Design the flexible core of a spinning stabiliser bar. The bar must tilt ±15° once a turn against the shaft, with as little spring force as possible and no play, and two connecting rods take off that motion.

Datum is the shaft axis; the bar lies along Y. Stiff skins on both sides form a 5.8 mm disc, open frames 2.0 mm wide out to y = ±3.6 with 0.35 mm bars, arms 0.6 mm wide, pads of 1.8 × 1.0 mm at y = ±13.2, and a T fixed to the 0.69 mm shaft, which passes through this layer. The T has a 4.5 × 0.6 mm bar on -Y, a stem 2.4 mm wide up to y = 1.05, and a 1.1 × 0.3 mm glue slot along X.

The skins leave bare strips on the X axis from 1.35 to 2.25 mm each side, 0.27 mm wide, and at y = ±1.6, 1.0 mm long and 0.3 mm wide. Rod tenons, 0.55 × 0.235 mm, come through at y = ±2.55. The stack is cured at 120 °C for an hour. One per unit, 20 a year.

Low spring force calls for thin film and no play calls for one sheet, so T, disc and rod seats all hang together in 0.0203 mm PET. Only four bridges are left between them. At 15° a hub bridge reaches 4,200 × 0.0203 × 0.262 / 0.54 = 41 MPa and a seat bridge, with 0.3 mm of bare length, 37 MPa from the bend alone. At full tilt the rods also lean nearly a degree sideways, which twists the seat bridges and brings their corners to about 50 MPa. Oriented PET yields near 100 and, heat-stabilised, bears the cure.

Stiffness is about 0.01 N mm/rad for each bridge. It rises with the cube of thickness, so a film twice as thick would make the bar follow the shaft eight times as hard.

The laser cuts 0.15 mm channels round the T and 0.15 mm slits beside each seat. The shaft gets a 0.8 mm clearance hole, the tenons get 0.65 × 0.265 mm mortises, and the glue slot runs through. Out to the pads the film follows the skins' outline and fills the space between them.

The part in build123d (millimetres):

```python
"""Flybar film."""

from build123d import *

FACE = 0.095
FILM = 0.0203
BOND = 0.0125  # epoxy sheet adhesive, tacked to each face and cut with it, so that none lies on a flexure
STACK = 2 * (FACE + BOND) + FILM
HINGE_GAP, SEAT_GAP = 0.27, 0.3
CHANNEL = 0.15  # one pass of the laser
CORNER_R = 0.08  # in openings that the laser goes round
PLATE_D = 5.8
BAR_LENGTH, BAR_WIDTH = 4.5, 0.6
STEM_WIDTH, STEM_LENGTH = 2.4, 1.05
FILM_HOLE = 0.8  # clears the shaft
KEYWAY_LENGTH, KEYWAY_WIDTH = 1.1, 0.3  # across the shaft: the glue runs through it and keys the T
FLYBAR_LEVER = 1.6
SEAT_WIDTH = 1.0
ROD_R = 2.55  # from the shaft's axis to a rod's film
TENON_PLAY = 0.03
MORTISE_LENGTH = 0.65  # its round corners centre the tenon
FLYBAR_SPAN = 26.4  # between the weights' centres
ARM_WIDTH = 0.6
FRAME_TO, FRAME_BAR = 3.6, 0.35
FRAME_WINDOW = SEAT_WIDTH + 2 * CHANNEL
FRAME_R = 0.15  # in the corners that carry the pull of arm and weights
PAD_LENGTH, PAD_WIDTH = 1.0, 1.8  # between the two weights
FOOT = (Align.CENTER, Align.MIN)


def channel(width, reach):
    """A slit from one flexure to the other, round a limb of the T."""
    with BuildSketch() as slit:
        RectangleRounded(width + 2 * CHANNEL, 2 * (reach + CHANNEL), CHANNEL)
        Rectangle(width, 2 * reach, mode=Mode.SUBTRACT)
        with Locations((0, -HINGE_GAP / 2)):
            Rectangle(PLATE_D, PLATE_D, align=FOOT, mode=Mode.INTERSECT)
            with GridLocations(width + CHANNEL, 0, 2, 1):
                Circle(CHANNEL / 2)
    return slit.sketch


def hub_channels():
    return [channel(STEM_WIDTH, STEM_LENGTH), Rot(0, 0, 180) * channel(BAR_LENGTH, BAR_WIDTH)]


def keyway():
    with BuildSketch() as slot:
        SlotOverall(KEYWAY_LENGTH, KEYWAY_WIDTH)
    return slot.sketch


def seat_slits(lever):
    """The slits on both sides of each seat, from its flexure out through the rim."""
    root = lever - SEAT_GAP / 2
    with BuildSketch() as slits:
        with GridLocations(SEAT_WIDTH + CHANNEL, root + PLATE_D / 2, 2, 2):
            SlotCenterToCenter(PLATE_D / 2 - root, CHANNEL, rotation=90)
    return slits.sketch


def mortises():
    with BuildSketch() as holes:
        with GridLocations(0, 2 * ROD_R, 1, 2):
            RectangleRounded(MORTISE_LENGTH, STACK + TENON_PLAY, CORNER_R)
    return holes.sketch


def flybar_outline():
    """Plate, frames, arms and pads; each frame stands astride a seat."""
    with BuildSketch() as plan:
        Rectangle(FRAME_WINDOW + 2 * FRAME_BAR, 2 * FRAME_TO)
        Rectangle(ARM_WIDTH, FLYBAR_SPAN)
        fillet(plan.vertices().sort_by_distance((0, 0))[:4], FRAME_R)
        RectangleRounded(FRAME_WINDOW, 2 * (FRAME_TO - FRAME_BAR), FRAME_R, mode=Mode.SUBTRACT)
        Circle(PLATE_D / 2)
        with GridLocations(0, FLYBAR_SPAN, 1, 2):
            Rectangle(PAD_WIDTH, PAD_LENGTH)
    return plan.sketch


outline = flybar_outline()
lever = FLYBAR_LEVER

cuts = [*hub_channels(), keyway(), seat_slits(lever), mortises()]
with BuildPart() as film:
    with BuildSketch():
        add(outline)
        add(cuts, mode=Mode.SUBTRACT)
        Circle(FILM_HOLE / 2, mode=Mode.SUBTRACT)
    extrude(amount=FILM)

result = film.part
```
